- A pivot on one side of a robot's wrist, with a small drive shaft running through it.
- Datum: wrist centre, z outward along the bend axis.
- Wrist body: face at z = 20, with a 24 mm bore for location. Six M4 x 60 screws on a 42 mm circle, at 45, 90, 135, 225, 270 and 315 degrees from the line to the tool, come from outside, through this part and the body, into a reducer beyond.
- Fork's bearing: 50 x 65 x 7 mm, z = 28 to 35. It carries about 200 N.
- Lip seal: 55 x 65 x 5 mm, z = 22 to 27, rubbing at up to 0.11 m/s, with paint on one side.
- Drive shaft: 8 mm, on two flanged bearings 16 mm across; flanges, 18 mm, at z = 24 and 49.5.
- A gear with a 14 mm hub sits inside, its teeth below z = 11.6.
- Number needed: 150 a year.

Four diameters here must run true to one another, so I turn the part from 6061 bar. Aluminium alone would wear under the seal's lip. The part is therefore hard-anodised and polished, with its fits masked.

From the inside out, a 23.98 mm nose enters the body and centres the pivot. A 55 mm land, 8 mm wide with its lead-in, carries the seal. A 0.5 mm chamfer on its inner edge would start at 54 mm, where a lip seal of this size needs about 51, and could cut or fold the lip when the pivot is pushed in through it. That edge therefore has a polished lead-in from 55 down to 51 mm, at 30 degrees to the axis and so 3.5 mm long. It ends at z = 23.5, so the lip, at about z = 25.6, runs on the full diameter. The next step is 49.98 mm for the fork's bearing, and the land's edge is that bearing's shoulder.

A 25 mm boss runs on to z = 49.5, so the drive shaft's two bearings stand as far apart as the room allows. Their 16.02 mm seat leaves a 4.5 mm wall. At the inner end the bore opens to 19 mm, for the gear's hub and the bearing's flange.

Six 4.5 mm holes pass the M4 screws, whose heads sit round the boss and end 0.5 mm inside the bearing's step.

The part in CadQuery (millimetres):

```python
"""Wrist trunnion."""

import math
import cadquery as cq

CLEAR = {3: 3.4, 4: 4.5, 5: 5.5, 6: 6.6, 8: 9, 12: 13.5}
EDGE = 0.5  # lead-in chamfer
PLAY = 0.02  # taken off a pilot; room for retaining compound at a bearing's seat
UNIT_OUTPUT_CIRCLE = 42
SMALL_MITRE_BACK = 24  # from the apex


def circle_of(d, count, start=0):
    return [(d / 2 * math.cos(a), d / 2 * math.sin(a)) for a in (math.radians(start + 360 * k / count) for k in range(count))]


BODY_H = 40
CHEEK_FLOOR = 48
CROSS_BEARING, BEARING_FLANGE = (8, 16, 5), (18, 1.1)
CARTRIDGE_IN, CARTRIDGE_OUT = SMALL_MITRE_BACK + BEARING_FLANGE[1], CHEEK_FLOOR + 1.5
SUPPORT_BEARING, SUPPORT_Z = (50, 65, 7), 28  # it floats in the fork, and comes out with the trunnion
TRUNNION_SEAL = (55, 65, 5)
SEAL_LEAD = (51, 3.5)  # polished lead-in for the seal's lip, 30 degrees to the axis: its small diameter and its length
TRUNNION_NOSE, TRUNNION_IN, TRUNNION_FACE, TRUNNION_BOSS, TRUNNION_BORE = 24, 13, SUPPORT_Z + SUPPORT_BEARING[2], 25, 19
BODY_SCREWS = [place for k, place in enumerate(circle_of(UNIT_OUTPUT_CIRCLE, 8)) if k % 4]  # six of eight places: the two on the x axis, which points to the tool, stay free

CROSS_SEAT = CROSS_BEARING[1] + PLAY
TRUNNION = [(TRUNNION_BORE, TRUNNION_IN), (TRUNNION_NOSE - PLAY, TRUNNION_IN), (TRUNNION_NOSE - PLAY, BODY_H / 2), (SEAL_LEAD[0], BODY_H / 2), (TRUNNION_SEAL[0], BODY_H / 2 + SEAL_LEAD[1]), (TRUNNION_SEAL[0], SUPPORT_Z), (SUPPORT_BEARING[0] - PLAY, SUPPORT_Z),
            (SUPPORT_BEARING[0] - PLAY, TRUNNION_FACE), (TRUNNION_BOSS, TRUNNION_FACE), (TRUNNION_BOSS, CARTRIDGE_OUT), (CROSS_SEAT, CARTRIDGE_OUT), (CROSS_SEAT, CARTRIDGE_IN), (TRUNNION_BORE, CARTRIDGE_IN)]
SHOULDERS = [(TRUNNION_SEAL[0], SUPPORT_Z), (SUPPORT_BEARING[0] - PLAY, TRUNNION_FACE), (CROSS_SEAT, CARTRIDGE_IN)]  # square outside corners between the ends


def on_shoulder(edge):
    return any(abs(2 * edge.radius() - d) < 1e-3 and abs(edge.Center().z - z) < 1e-3 for d, z in SHOULDERS)


trunnion = (
    cq.Workplane("XZ")
    .polyline([(d / 2, z) for d, z in TRUNNION])
    .close()
    .revolve(360, (0, 0, 0), (0, 1, 0))
    .faces("<Z or >Z")
    .edges()
    .chamfer(EDGE)
    .edges("%CIRCLE")
    .filter(on_shoulder)
    .chamfer(EDGE)
)
screw_holes = cq.Workplane("XY").pushPoints(BODY_SCREWS).circle(CLEAR[4] / 2).extrude(TRUNNION_FACE + 1)

result = trunnion.cut(screw_holes)
```
